Job: turn a piston's 11.4 mm stroke into 8 mm at three gripper jaws. z 0 is the shoulder on the piston; plus is towards the jaws.

- Piston: bore 28.6 to z −4.8, then M28 × 1 to z −9.5; this joint must seal.
- Body: guide bore 33 with a stem seal. The hub enters from above. Pockets at 90, 210, 330° are 20 wide, to radius 30, floor z 20 at the lowest position.
- Fixed centre tube, 21.92 outside, sealed inside the hub.
- Overhead, at the highest position: guide plates from z 23.1 up, 18 from the axis, with gaps 13 wide for the hooks; top cover at z 30.
- Jaw slots lean inward going up, 35° from the axis: neck 6.4 wide, head 13.4 × 3.56. At z 29.5, lip faces lie at radius 18.48, the outer face at 22.83.
- Jaw lips start at z 23.5 closed and end at z 26 open. Jaws slide on from above.
- Radial load per jaw: 1,017 N inward, 1,198 N outward.
- 8 bar, greased, 400 a year.

Small sliding faces under load need a hard skin and a tough core: 16MnCr5, turned and milled, then case-hardened and ground.

The stem is 32.96, ground to Ra 0.4 for its seal, with a 32.2 neck where the wheel runs out. The thread relief doubles as an O-ring groove. Its section is the stem's thinnest, 159 mm², so the 8 bar closing thrust of 2,136 N adds only 13 MPa.

The head spans z 20.5 to 29.5, so hooks and jaw lips overlap at both ends of travel. Between its three 14 mm arms it is cut to 32.4, which passes the guide bore.

Each hook is 12 × 3.5 on a 5 mm web, with 0.03 mm nominal play at each working face. Closed, the lips share about 36 mm²: 1,017 / cos 35° / 36 = 34 MPa. Roots have 0.5 mm radii, and lead-ins at the top guide the jaw on.

The model, in CadQuery:

```python
"""Wedge hub."""

import math
import cadquery as cq

JAW_ANGLES = (90, 210, 330)
WEDGE_ANGLE = 35  # from the axis
WEDGE_RATIO = math.tan(math.radians(WEDGE_ANGLE))
LEAD = 0.3  # chamfer on the end of the pilot
ROOT = 0.5  # radius in the loaded inside corners of hardened pieces
SEAL_LEAD_L, SEAL_LEAD_R = 1, 0.4  # lead-in where a seal passes
ROD_GLAND = 1.57
ROD_GROOVE_W = 2.15
RECESS_H = 4
PISTON_Z = 15.5  # height of the hub's shoulder above the gripper's mounting face, jaws closed
STEM_BORE_D = 33  # the body's bore, which guides the hub
STEM_D = STEM_BORE_D - 0.04
DISH_Z = 2
PISTON_T = PISTON_Z - RECESS_H - DISH_Z
PILOT_BORE_D = 28.6
HUB_M = 28
HUB_BORE_D = 22
PILOT_D, PILOT_L = PILOT_BORE_D - 0.02, 2.4
RELIEF_D = 26.2
RELIEF_W = 2.15
HUB_END, THREAD_LEAD = 0.3 - PISTON_T, 0.7
NECK_D, NECK_W = 32.2, 1.5  # run-out for the grinding wheel
HEAD_D, HEAD_LOW, HEAD_HIGH = 56, 20.5, 29.5
HEAD_CORE_D, HEAD_ARM_W, HEAD_FILLET = 32.4, 14, 5.5  # between its arms the head passes through the stem's bore
HUB_SEAL_Z = 6
FLANK_R = 14  # where the slanted flank meets the head's top
WEB_W, WEB_H, HOOK_W, HOOK_T = 5, 3.7, 12, 3.5  # square to the slope
HOOK_IN_R, HOOK_OUT_R = (FLANK_R + h / math.cos(math.radians(WEDGE_ANGLE)) for h in (WEB_H, WEB_H + HOOK_T))  # its working faces, at the top
HOOK_LEAD, HOOK_LEAD_ANGLE = 0.5, 30  # lead-in on both of them, for the jaw
HOOK_NOTCH_W, HOOK_NOTCH_H = 4, 1.3  # across the web: forms the inner lead-in
HUB_DATUM = (FLANK_R, HEAD_HIGH)
TUBE_D = HUB_BORE_D - 0.08
TUBE_GROOVE_D = TUBE_D + 2 * ROD_GLAND  # for the tube's seal, in the hub's bore


def wedge_plane(datum):
    """Square to the slope: x runs across the jaw, y stands out from the hub's flank."""
    return cq.Plane(origin=(datum[0], 0, datum[1]), xDir=(0, -1, 0), normal=(-WEDGE_RATIO, 0, 1))


def groove(radius, bottom, middle, width):
    """Four corners of a seal groove, going up."""
    low, high = middle - width / 2, middle + width / 2
    return [(radius, low), (bottom, low), (bottom, high), (radius, high)]


def head_waste():
    """What is milled from the hub's head between its three arms."""
    height = HEAD_HIGH - HEAD_LOW
    base = cq.Workplane("XY", origin=(0, 0, HEAD_LOW))
    arm = base.box(HEAD_D, HEAD_ARM_W, height, centered=(False, True, False))
    # the core's seam lies inside the first arm
    arms = base.circle(HEAD_CORE_D / 2).extrude(height).rotate((0, 0, 0), (0, 0, 1), JAW_ANGLES[0])
    for angle in JAW_ANGLES:
        arms = arms.union(arm.rotate((0, 0, 0), (0, 0, 1), angle))
    arms = (
        arms.edges("|Z")
        .filter(lambda e: math.hypot(e.Center().x, e.Center().y) < HEAD_CORE_D / 2 + 1)
        .fillet(HEAD_FILLET)
    )
    return base.circle(HEAD_D / 2 + 1).extrude(height).cut(arms)


def make_wedge_waste():
    """What is milled from the hub's head round one hook."""
    start, drop = HOOK_OUT_R - HOOK_LEAD, HOOK_T * math.tan(math.radians(HOOK_LEAD_ANGLE))
    web, hook, side = WEB_W / 2, HOOK_W / 2, HEAD_D / 2
    section = (
        cq.Sketch()
        .polygon([
            (-side, 0), (-web, 0), (-web, WEB_H), (-hook, WEB_H), (-hook, WEB_H + HOOK_T),
            (hook, WEB_H + HOOK_T), (hook, WEB_H), (web, WEB_H), (web, 0), (side, 0),
            (side, HEAD_D / 2), (-side, HEAD_D / 2), (-side, 0)])
        .vertices(cq.selectors.BoxSelector((-web - ROOT, -1, -1), (web + ROOT, WEB_H + 1, 1)))
        .fillet(ROOT)
    )
    waste = cq.Workplane(wedge_plane(HUB_DATUM)).placeSketch(section).extrude(HEAD_D / 2, both=True)
    # the two lead-ins
    outer = (
        cq.Workplane("XZ")
        .polyline([(start, HEAD_HIGH), (start + HOOK_T, HEAD_HIGH - drop), (start + HOOK_T, HEAD_HIGH)])
        .close()
        .extrude(HOOK_W, both=True)
    )
    inner = (
        cq.Workplane("XY")
        .box(HOOK_NOTCH_W, 2 * HOOK_W, 2 * HOOK_NOTCH_H)
        .edges("|Y")
        .fillet(ROOT)
        .translate((HOOK_IN_R + HOOK_LEAD - HOOK_NOTCH_W / 2, 0, HEAD_HIGH))
    )
    return waste.union(outer).union(inner)


bore, thread, pilot, stem = HUB_BORE_D / 2, HUB_M / 2, PILOT_D / 2, STEM_D / 2
waste = make_wedge_waste()
hub = (
    cq.Workplane("XZ")
    .polyline([
        (bore + SEAL_LEAD_R, HUB_END), (thread - THREAD_LEAD, HUB_END), (thread, HUB_END + THREAD_LEAD),
        (thread, -PILOT_L - RELIEF_W), (RELIEF_D / 2, -PILOT_L - RELIEF_W), (RELIEF_D / 2, -PILOT_L),
        (pilot - LEAD, -PILOT_L), (pilot, LEAD - PILOT_L), (pilot, 0),
        (stem - SEAL_LEAD_R, 0), (stem, SEAL_LEAD_L),
        (stem, HEAD_LOW - NECK_W), (NECK_D / 2, HEAD_LOW - NECK_W), (NECK_D / 2, HEAD_LOW),
        (HEAD_D / 2, HEAD_LOW), (HEAD_D / 2, HEAD_HIGH), (bore + SEAL_LEAD_R, HEAD_HIGH), (bore, HEAD_HIGH - SEAL_LEAD_L),
        *groove(bore, TUBE_GROOVE_D / 2, HUB_SEAL_Z, ROD_GROOVE_W)[::-1],
        (bore, HUB_END + SEAL_LEAD_L)])
    .close()
    .revolve(360, (0, 0, 0), (0, 1, 0))
    .cut(head_waste())
)
for angle in JAW_ANGLES:  # three slanted T-hooks
    hub = hub.cut(waste.rotate((0, 0, 0), (0, 0, 1), angle))

result = hub
```
